3,000 pins a year, two to a robot, carry a spring housing that rocks 16 degrees either way between two cheeks. Each pin sits in a 48 mm bore, 30 mm deep, in the housing's side. Measured outwards from that side face, a ball bearing of 55 mm bore and 21 mm width lies from 11 to 32 mm, in the cheek; a cap leaves room out to 42 mm. The bearing goes on to the pin first, and both are then pressed in from outside. The springs pull with up to 45 kN, shared by the two pins. For service the pin must come out again from the outside, although the bore behind it is closed. An M8 set screw in the housing locks each pin 12 mm inside the side face. The springs never pull with less than 25 kN; at that end of their stroke, four M12 screws through the housing's end plate can push against the piston and take the load off the pins.

Each pin takes 22.5 kN at the bearing's middle, 21.5 mm outside the housing. That bends it with 484 N m at the face, and a 48 mm section carries this at 45 MPa. Quenched and tempered 42CrMo4 has plenty in hand and keeps its ground seats through pressing.

The pin is turned in three steps. The inner 29 mm is 0.08 mm over the bore for a firm press. A 55 mm land follows, whose shoulder stops against the housing, and the bearing is a light press on it. A head of 64 mm, 4 mm thick, keeps the bearing from moving outwards.

The closed bore rules out driving the pin from behind, so the head has an M16 thread for a puller. Its hole is 26 mm deep and ends short of the shoulder, where the bending is greatest. Before the puller is used, the four M12 screws must take the springs off the pins, or the housing leaps as a pin comes free; then the set screw is slackened, so that it does not score the seat.

The model, in build123d:

```python
"""Pivot pin. It points outwards along z; z = 0 is the middle of the spring housing, whose side face is at z = 194."""

import math
from collections import namedtuple
from build123d import *

Holes = namedtuple("Holes", "out spots level d depth thread sink_d sink reamed", defaults=(0, 0, 0, False))
Seat = namedtuple("Seat", "out at floor d depth")
Facing = namedtuple("Facing", "out level box")
LeadIn = namedtuple("LeadIn", "out at level d")
Slot = namedtuple("Slot", "out ends level width depth")
Rim = namedtuple("Rim", "out level circles grow", defaults=(0,))  # a face's outer edge, broken for the hand and the paint
Slanted = namedtuple("Slanted", "place holes")
Bearing = namedtuple("Bearing", "bore d width")


def polar(r, angle, about=(0, 0)):
    return about[0] + r * math.cos(math.radians(angle)), about[1] + r * math.sin(math.radians(angle))


def rectangle(u0, v0, u1, v1, r=0):
    return [(u0, v0, r), (u1, v0, r), (u1, v1, r), (u0, v1, r)]


def steps(start, *lands):
    """The (r, z) line of a stepped shaft or bore: each land is (diameter, where it ends)."""
    line = []
    for d, end in lands:
        line += [(d / 2, start), (d / 2, end)]
        start = end
    return line


STOCK = 3
LIGHT_PRESS = 0.02
FIRM_PRESS = 0.08
LEAD_IN, EDGE_BREAK, REAMER_STOP = 0.6, 0.5, 0.5
PLUG_THREAD = 13.16  # G 1/4
TAP_DRILL = {3: 2.5, 4: 3.3, 5: 4.2, 6: 5, 8: 6.8, 10: 8.5, 12: 10.2, PLUG_THREAD: 11.8, 14: 12.5, 16: 14, 30: 28}
CRADLE_BEARING = Bearing(55, 100, 21)
CRADLE_BEARING_AT = 205
TRUNNION_FACE = 194
PIVOT_PIN_D, PIVOT_PIN_FLOOR = 48, 164
PIVOT_PIN = steps(PIVOT_PIN_FLOOR + 1, (PIVOT_PIN_D + FIRM_PRESS, TRUNNION_FACE), (CRADLE_BEARING.bore + LIGHT_PRESS / 2, CRADLE_BEARING_AT + CRADLE_BEARING.width), (64, 230))


def sign(out):
    return int(out[0] + "1")


def point(axis, at, level):
    u, v = at
    return Vector({"X": (level, u, v), "Y": (u, level, v), "Z": (u, v, level)}[axis[-1]])


def way(out):
    return point(out, (0, 0), sign(out))


def on(out, at=(0, 0), level=0):
    """The place on a face, with z along its outward normal and x along u."""
    return Plane(point(out, at, level), point(out, (1, 0), 0), way(out)).location


def rounded(corners):
    """The circles (u, v, r) that round a counter-clockwise polygon's corners; hollow ones have r below zero."""
    circles = []
    for before, (u, v, r), after in zip(corners[-1:] + corners, corners, corners[1:] + corners):
        a, b = Vector(before[0] - u, before[1] - v).normalized(), Vector(after[0] - u, after[1] - v).normalized()
        centre = Vector(u, v) + ((a + b) * (r / abs(a.cross(b).Z)) if r else Vector())
        circles.append((centre.X, centre.Y, math.copysign(r, b.cross(a).Z)))
    return circles


def belt(circles, axis="Z", level=0, grow=0):
    """Lines and arcs laid like a belt, counter-clockwise, round the circles."""
    circles = [(u, v, r + grow) for u, v, r in circles]
    if len(circles) == 1:
        return [Edge.make_circle(circles[0][2], Plane(on("+" + axis, circles[0][:2], level)))]
    pairs = list(zip(circles, circles[1:] + circles))
    normals = [math.degrees(math.atan2(b[1] - a[1], b[0] - a[0]) - math.acos((a[2] - b[2]) / math.dist(a[:2], b[:2]))) for a, b in pairs]
    rim = lambda circle, angle: point(axis, polar(circle[2], angle, circle), level)
    edges = []
    for (a, b), arrives, leaves in zip(pairs, normals[-1:] + normals, normals):
        if a[2]:
            sweep = (leaves - arrives) % math.copysign(360, a[2])
            edges.append(Edge.make_three_point_arc(rim(a, arrives), rim(a, arrives + sweep / 2), rim(a, leaves)))
        edges.append(Edge.make_line(rim(a, leaves), rim(b, leaves)))
    return edges


def outline(circles, axis="Z", level=0, grow=0):
    return Wire(belt(circles, axis, level, grow))


def wall_between(low, high):
    """A plane between parallel lines, a cone between like arcs on one axis, else a ruled face."""
    parallel = all((low % t - high % t).length < 1e-7 for t in (0, 1))
    if parallel and low.geom_type == GeomType.LINE:
        return Face(Wire.make_polygon([low @ 0, low @ 1, high @ 1, high @ 0]))
    if parallel and (high.arc_center - low.arc_center).cross(low.normal()).length < 1e-6:
        about = Axis(low.arc_center, (low @ 0 - low.arc_center).cross(low % 0))
        return Face.revolve(Edge.make_line(low @ 0, high @ 0), min(math.degrees(low.length / low.radius), 360), about)
    return Face.make_surface_from_curves(low, high)


def edges_at(shape, axis, level):
    return [e for e in shape.edges() if all(abs((e @ t).dot(way("+" + axis)) - level) < 1e-3 for t in (0, 0.4, 1))]


def lofted(axis, rows):
    """A ruled body through rows (level, circles, grow, radius of the edge there)."""
    belts = [belt(circles, axis, level, grow) for level, circles, grow, _ in rows]
    walls = [wall_between(*pair) for low, high in zip(belts, belts[1:]) for pair in zip(low, high)]
    body = Solid(Shell([Face(Wire(belts[0])), *walls, Face(Wire(belts[-1]))]))
    for level, _, _, radius in rows:
        if radius:
            body = body.fillet(radius, edges_at(body, axis, level))
    return body


def prism(circles, axis, start, end, grow=0):
    return Solid.extrude(Face(outline(circles, axis, start, grow)), point(axis, (0, 0), end - start))


def rod(d, start, end, axis="Z", at=(0, 0)):
    return Solid.make_cylinder(d / 2, abs(end - start), Plane(on("+" + axis[-1], at, min(start, end))))


def revolved(corners, axis="Z", at=(0, 0)):
    """A body of revolution from its half section (r, level, corner radius)."""
    section = Face(outline(rounded([(*c, 0)[:3] for c in corners]), "Y"))
    return Solid.revolve(section, 360, Axis.Z).transform_shape(Plane(on("+" + axis, at)).reverse_transform)


def chamfered(outer, inner=None, lead_in=LEAD_IN):
    """The closed half section of a turned piece, with a lead-in on every square outside corner."""
    line = outer + (inner or [(0, outer[0][1]), (0, outer[-1][1])])[::-1]
    section = []
    for before, here, after in zip(line[-1:] + line, line, line[1:] + line):
        a, b = Vector(*before[:2]) - Vector(*here[:2]), Vector(*after[:2]) - Vector(*here[:2])
        if here[0] and b.cross(a).Z > 0 and abs(a.dot(b)) < 1e-6 and min(a.length, b.length) > 2 * lead_in:
            section += [(here[0] + side.X * lead_in, here[1] + side.Y * lead_in) for side in (a.normalized(), b.normalized())]
        else:
            section.append(here)
    return section


def turn(outer, inner=None, lead_in=LEAD_IN):
    with BuildSketch(Plane.XZ) as section:
        Polygon(*chamfered(outer, inner, lead_in), align=None)
    revolve(section.sketch, Axis.Z)


def cut(*bodies):
    add(list(bodies), mode=Mode.SUBTRACT)


def drill_d(holes):
    return TAP_DRILL[holes.d] if holes.thread else round(holes.d) - (0.5 if holes.d > 13 else 0.2) if holes.reamed else holes.d


def hole_section(holes):
    r, sized = drill_d(holes) / 2, holes.depth - REAMER_STOP if holes.reamed else holes.thread
    line = [(0, -holes.depth - (0.6 * r if r <= 12.5 else 0)), (r, -holes.depth)]
    if sized:
        line += [(r, -sized), (holes.d / 2, -sized)][sized == holes.depth:]
    if holes.sink:
        return [*line, (holes.d / 2, 0), (holes.sink_d / 2, 0), (holes.sink_d / 2, holes.sink), (0, holes.sink)]
    return [*line, (holes.d / 2, 1), (0, 1)]


def cutters(feature):
    """What a machined feature takes away."""
    if isinstance(feature, Holes):
        hole = revolved(hole_section(feature))
        return [on(feature.out, at, feature.level) * hole for at in feature.spots]
    if isinstance(feature, Slanted):
        return [feature.place * hole for hole in cutters(feature.holes)]
    if isinstance(feature, Seat):
        return [rod(feature.d, feature.floor, feature.floor + sign(feature.out) * feature.depth, feature.out, feature.at)]
    if isinstance(feature, LeadIn):
        return [on(feature.out, feature.at, feature.level) * revolved([(0, -2), (feature.d / 2 - 1, -2), (feature.d / 2 + 1.5, 0.5), (0, 0.5)])]
    if isinstance(feature, Facing):
        return [prism(rectangle(*feature.box), feature.out[1], feature.level, feature.level + sign(feature.out) * 2 * STOCK)]
    if isinstance(feature, Rim):
        rows = [(feature.level + sign(feature.out) * up, feature.circles, feature.grow - EDGE_BREAK - up, 0) for up in (-2, 1)]
        return [prism(feature.circles, feature.out[1], rows[0][0], rows[1][0], feature.grow + 2) - lofted(feature.out[1], rows)]
    if isinstance(feature, Slot):
        return [prism([(*at, feature.width / 2) for at in feature.ends], feature.out[1], feature.level - sign(feature.out) * feature.depth, feature.level + sign(feature.out))]
    ends = [(0, feature.middle + side * (feature.length - feature.width) / 2, feature.width / 2) for side in (-1, 1)]
    return [prism(ends, "X", key_floor(feature), key_floor(feature) + feature.height)]


def machine(*features):
    cut(*(cutter for feature in features for cutter in cutters(feature)))


def key_floor(key):
    return key.shaft_d / 2 - {5: 3, 6: 3.5, 7: 4, 8: 5, 14: 9}[key.height]


PULLER_HOLE = Holes("+Z", [(0, 0)], PIVOT_PIN[-1][1], 16, 26, 22)

with BuildPart() as pin:
    turn(PIVOT_PIN)
    machine(PULLER_HOLE)

result = pin.part
```
